A survey boat's cross frames are 20 mm polyethylene plate, bolted edgewise to steel posts. Polyethylene creeps, so a bolt that squeezes it goes slack. Design the part that prevents this at the inboard posts.

- Datum: the post's flat seat, 11.3 mm across; distances run along the bolt.
- The frame's lower edge is at 16 mm and its upper edge at 70.5 mm. The hole between them is 10 mm in diameter, in the middle of the plate's thickness.
- The frame must rest at that height and not slide down.
- An M6 bolt passes through at 6 N m, about 5 kN, under a washer of 18 mm.
- The part should stay in the frame when a hull is taken off.
- Wet and outdoors, next to stainless steel. 40 a year.

The bolt must clamp metal from washer to post, so this is a sleeve that runs the whole way, 70.5 mm. Its top ends level with the frame's upper edge, and the plastic is held without being crushed.

It is turned from 6061-T6 aluminium and anodised against the wet. Steel would also do but weighs three times as much.

The length inside the frame is 10.08 mm in diameter, a light press in the 10 mm hole, so the sleeve stays put when the bolt is out. With a 6.6 mm bore its smallest section, at the chamfered top, is 36 mm², and 5 kN gives about 137 MPa, half of yield.

Below the frame the sleeve thickens to 12 mm, which covers the post's seat. A flange 16 mm across and 2 mm thick carries the frame's lower edge and stays within the 20 mm plate. A 0.3 mm chamfer at the top leads it into the hole.

The part in OpenSCAD (millimetres):

```openscad
// Inner spacer.

$fn = 96;
eps = 0.01;

PRESS = 0.08;  // of a tenon or sleeve in HDPE
BALL_FLAT = 7;
INNER_SEATS = [23, 77.5];

// the tube goes through the frame, so that the bolt clamps metal
SPACER_D = 12;
SPACER_FLANGE = [16, 2];
SPACER_TUBE = 10;
SPACER_BORE = 6.6;
CHAMFER = 0.3;

flange_d = SPACER_FLANGE[0];
flange = SPACER_FLANGE[1];
seat = INNER_SEATS[0] - BALL_FLAT;
top = INNER_SEATS[1] - BALL_FLAT;
tube = SPACER_TUBE + PRESS;

// A round piece, through (diameter, z).
module turned(points) {
    rotate_extrude()
        polygon([for (p = points) [p[0] / 2, p[1]]]);
}

module sleeve() {
    difference() {
        turned([
            [0, 0],
            [SPACER_D, 0],
            [SPACER_D, seat - flange],
            [flange_d, seat - flange],
            [flange_d, seat],
            [tube, seat],
            [tube, top - CHAMFER],
            [tube - 2 * CHAMFER, top],
            [0, top]
        ]);
        translate([0, 0, -eps])
            cylinder(d = SPACER_BORE, h = top + 2 * eps);
    }
}

sleeve();
```
